Four of these hang under the moving table of a 3D printer and connect it to its two guide rods; with 50 printers a year, that makes 200. Each holds a bronze bushing, 22 mm in outer diameter with 0.04 mm of press and 20 mm long, on a 12 mm rod. The table's underside is 59 mm above the rod's axis, and two M5 x 14 screws come down through its 5 mm thickness, 10 mm to each side of the axis and midway along the bushing. Each holder bears about 7 N of weight, plus light side forces as the table starts and stops. Along the rod it may not reach past the bushing's outer end, which is flush with the table's edge. Across the rod, 20 mm is free on each side. One holder's outer end trips a switch, 14 mm above the axis.

The load is slight, so the part is shaped by the bushing's grip and the 59 mm drop to the rod. I mill it from 20 mm 6061-T6 plate: the thickness equals the bushing's length, so the bushing is held over all of it and both ends are flush. The outline is 34 mm wide and rounded below, which leaves 6 mm of wall round the 22 mm seat. The same width runs up to the table as a broad, flat foot that resists tilting.

Two M5 threads, 12 mm deep, take the 9 mm of screw that come through the table. The clearance in the table's holes lets each holder settle on its rod before the screws are tightened. A 16 mm hole between seat and threads takes out 11 g and leaves 7 mm of metal above the bushing, where the switch's lever bears, and 9 mm at each side.

CAD program (CadQuery, mm):

```python
"""Bushing holder. The rod's axis is z, from one end of the bushing; y points up to the table.
BED_Z and TABLE_Z are the heights of the rod's axis and the table's underside in the printer."""

import cadquery as cq

PITCH = {2: 0.4, 3: 0.5, 4: 0.7, 5: 0.8, 6: 1.0, 8: 1.25, 10: 1.5}
CORE = {2: 1.6, 3: 2.5, 4: 3.3, 5: 4.2, 6: 5.0, 8: 6.8, 10: 8.5}
LEAD_IN = 0.5
BUSH_D = 22
BUSH_L = 20
BED_Z = 88
TABLE_Z = 147
HOLDER_W = 34
HOLDER_SCREWS = 20
HOLDER_THREAD = 12
HOLDER_EYE = (26, 16)
HOLDER_H = TABLE_Z - BED_Z


def core_depth(size, depth):
    return depth + 3 * PITCH[size]


def hanger_outline(width):
    return (
        cq.Workplane("XY")
        .moveTo(width / 2, 0)
        .lineTo(width / 2, HOLDER_H)
        .lineTo(-width / 2, HOLDER_H)
        .lineTo(-width / 2, 0)
        .threePointArc((0, -width / 2), (width / 2, 0))
        .close()
    )


HOLDER_HOLES = [(-HOLDER_SCREWS / 2, 0), (HOLDER_SCREWS / 2, 0)]


def hanger(width, bore):
    return (
        hanger_outline(width)
        .extrude(BUSH_L)
        # A fitting bore with its lead-in.
        .faces(">Z")
        .workplane(origin=(0, 0, BUSH_L))
        .cskHole(bore, bore + 2 * LEAD_IN, 90)
        .faces(">Z")
        .workplane(origin=(0, HOLDER_EYE[0], BUSH_L))
        .hole(HOLDER_EYE[1])
        # A blind thread in a hole drilled three pitches deeper.
        .faces(">Y")
        .workplane(origin=(0, HOLDER_H, BUSH_L / 2))
        .pushPoints(HOLDER_HOLES)
        .cboreHole(CORE[5], 5, HOLDER_THREAD, core_depth(5, HOLDER_THREAD))
    )


holder = hanger(HOLDER_W, BUSH_D)

result = holder
```
